Fingers must stay out of the slot in an arm's base block. The slot is 22 mm wide, and two bars, 20 mm thick and 30 mm deep, swing in it by 45 degrees each way on pivots 100 mm apart, one above the other. We want one plate design for two places, 27.25 mm ahead of and behind the pivots: 100 a year.

Upright grooves in the cheeks guide the plate. They are 2.5 mm wide and 26 mm apart at their floors, and end in a half round 121 mm above the lower pivot. The plate should follow the lower bar without springs or links. In front, the upper bar has a groove in its underside, 8 mm wide and 7.5 mm deep, from 16 to 64 mm ahead of its pivot. Behind, the slot is open only up to 59 mm above the lower pivot. A hood closes it above the upper bar.

No gap above the lower bar may take a 12 mm finger at any angle. Dry indoor use.

The plate rests on the lower bar and drops by its own weight, so steel is right: 1.9 mm DC01, laser cut. At 25.4 mm wide it has 0.6 mm of play between the groove floors.

The height is a compromise. At the stops the bars come closest, and a 51 mm body then clears the upper bar by 4.7 mm. With the bars level, that same body leaves a gap of 19 mm, enough for a finger.

A central tab, 7 mm wide and 11 mm tall, closes it. It splits the gap into two strips of 7.5 mm and ends 8 mm below the bar's underside. The bar's groove lies over it, 8 mm wide, so a round of 10 mm can just pass there, but not a 12 mm finger. Near the stops the tab dips into that groove. Behind, the gap is largest with the arm fully raised: the body then ends 13.1 mm below the top of the opening, and the tab splits that gap too and leaves 2.1 mm above itself.

Corners are rounded to 1 mm and the plate is tumbled, because its lower edge slides on the bar and its sides run in the grooves. Plate and grooves also get an MoS2 dry film at assembly: at 45 degrees the rising bar wedges the plate once the friction at its edge and in the grooves reaches 0.41, and dry steel can reach that.

CAD program (build123d, mm):

```python
"""Shutter. Flat on z = 0; origin in the middle of the edge that rides on the lower bar."""

from build123d import *

SHUTTER_WIDTH, SHUTTER_LENGTH, SHUTTER_THICK, SHUTTER_ROUND = 25.4, 51, 1.9, 1  # the face between the bars slides
TAB_WIDTH, TAB_LENGTH = 7, 11  # the shutter's tab splits the gap under the upper bar

with BuildPart() as part:
    with BuildSketch() as flat:
        Rectangle(SHUTTER_WIDTH, SHUTTER_LENGTH, align=(Align.CENTER, Align.MIN))
        Rectangle(TAB_WIDTH, SHUTTER_LENGTH + TAB_LENGTH, align=(Align.CENTER, Align.MIN))
        fillet(flat.vertices(), SHUTTER_ROUND)
    extrude(amount=SHUTTER_THICK)

result = part.part
```
